Under the right half of a drone's tailplane, this cover keeps rain and grass off a servo's arm. The datum is the servo's output axis at its pushrod's plane, 45 mm behind the nose and 3.1 mm below the chord of a symmetrical section, 150 mm long and 12% thick; a 20 mm arm hangs down with a link eye 9 mm across, swings 25° each way, and sends a rod with a 6 mm barrel aft. The servo's frame reaches from 53 mm inboard to 5 mm outboard and from 12.5 mm ahead to 39 mm aft, and takes small tapping screws on a face 8 mm down, at 48 inboard and 7.5 ahead, 48 inboard and 34 aft, and 12 inboard and 34 aft. The air pulls with about 1 N at 33 m/s, and 60 right-hand covers are made yearly.

The arm sets the height. Its link eye reaches 24.5 mm below the axis, so the cover goes down to 27 mm; with a 1.2 mm wall that leaves 1.3 mm. In plan it is 65.5 × 60 mm, enough to cover the frame and let the arm swing forward.

The load is trifling, but the rim has to follow a curved skin. Sintered PA12 takes that shape straight from the tailplane's section, with 0.5 mm left free so that the cover sits on its screws and not on the thin skin.

Three hollow columns run down from the frame's face. Each has a deep 5.2 mm well with 1.5 mm of nylon at its bottom, so the same short screw reaches the frame through a cover 19 mm deep.

The rear wall has a 9 mm wide slot for the rod, which is also where some water will get in. To let it out again, the slot runs on down through the floor, and opens it 9 mm wide and 7.5 mm forward from the rear face. A slot that ended 24 mm below the axis would clear the rod, but the floor lies at 25.8 mm: 1.8 mm of water would stay, the link eye would dip 0.5 mm into it, and frost could lock the elevator. The lower edges are rounded by 5 mm for the air.

The part in CadQuery (millimetres):

```python
"""Right elevator blister."""

import math
import cadquery as cq

TRAIL = 1.0  # trailing edge: sintered
LINK = 60
LINK_SLOPE = 3
BAY = (-53, 5, -12.5, 39)
BAY_SEAT = -8
COVER_SCREWS, COVER, BLISTER_H = ((-48, -7.5), (-48, 34), (-12, 34)), 1.5, 19
TAIL_CHORD = 150
TAIL_THICK = 0.12
TAIL_HALF = 470
ELEVATOR_HINGE, ELEVATOR_LINK = 105, 245
CLEAR = {2: 2.4, 2.2: 2.6, 2.5: 2.9, 3: 3.4, 4: 4.5, 5: 5.5, 6: 6.6}


def sin(angle):
    return math.sin(math.radians(angle))


def cos(angle):
    return math.cos(math.radians(angle))


def foil_point(s, chord, thick, trail):
    """A point of a symmetric NACA four-digit section; s is 1 at the trailing edge above, 0 at the nose and -1 below."""
    u = s * s
    half = 5 * thick * chord * (0.2969 * abs(s) - 0.126 * u - 0.3516 * u ** 2 + 0.2843 * u ** 3 - 0.1036 * u ** 4) + u * trail / 2
    return u * chord, math.copysign(half, s)


def tail_skin():
    """The tailplane in the frame of the servo's bay, 0.5 mm low."""
    points = [foil_point(k / 14, TAIL_CHORD, TAIL_THICK, TRAIL) for k in range(14, -15, -1)]
    nose = (-ELEVATOR_LINK, LINK * cos(LINK_SLOPE) - ELEVATOR_HINGE, LINK * sin(LINK_SLOPE) - 0.5)
    return (
        cq.Workplane("YZ", origin=nose)
        .spline(points, parameters=list(range(len(points))), scale=False)
        .close()
        .extrude(TAIL_HALF)
    )


def blister_body(wall):
    height = BLISTER_H - BAY_SEAT
    return (
        cq.Workplane("XY", origin=(BAY[0] + wall - 1.5, BAY[2] - 7 + wall, wall - height))
        .box(BAY[1] - BAY[0] + 7.5 - 2 * wall, BAY[3] - BAY[2] + 8.5 - 2 * wall, height, centered=False)
        .edges("|Z").fillet(5.5 - wall)
        .faces("<Z").edges().fillet(5 - wall)
    )


def blister(skin):
    """Covers a servo and its arm. It is screwed on the servo's frame, and its rim follows the skin."""
    bottom = BAY_SEAT - BLISTER_H
    posts = (
        cq.Workplane("XY", origin=(0, 0, BAY_SEAT))
        .pushPoints(COVER_SCREWS)
        .circle(3.7)
        .extrude(-(BLISTER_H - 0.6))
    )
    holes = (
        cq.Workplane("XY", origin=(0, 0, bottom))
        .pushPoints(COVER_SCREWS)
        .circle(CLEAR[2.2] / 2)
        .extrude(BLISTER_H)
    )
    counterbores = (
        cq.Workplane("XY", origin=(0, 0, bottom))
        .pushPoints(COVER_SCREWS)
        .circle(2.6)
        .extrude(BLISTER_H - COVER)
    )
    # way of the pushrod, and through the floor for the water
    way = (
        cq.Workplane("XY", origin=(0, BAY[3], 0))
        .rect(9, 12)
        .extrude(-(BLISTER_H - BAY_SEAT + 1))
    )
    return (
        blister_body(0)
        .cut(blister_body(1.2))
        .union(posts)
        .intersect(blister_body(0))
        .cut(skin)
        .cut(holes)
        .cut(counterbores)
        .cut(way)
    )


left = blister(tail_skin())

result = left.mirror("YZ")
```
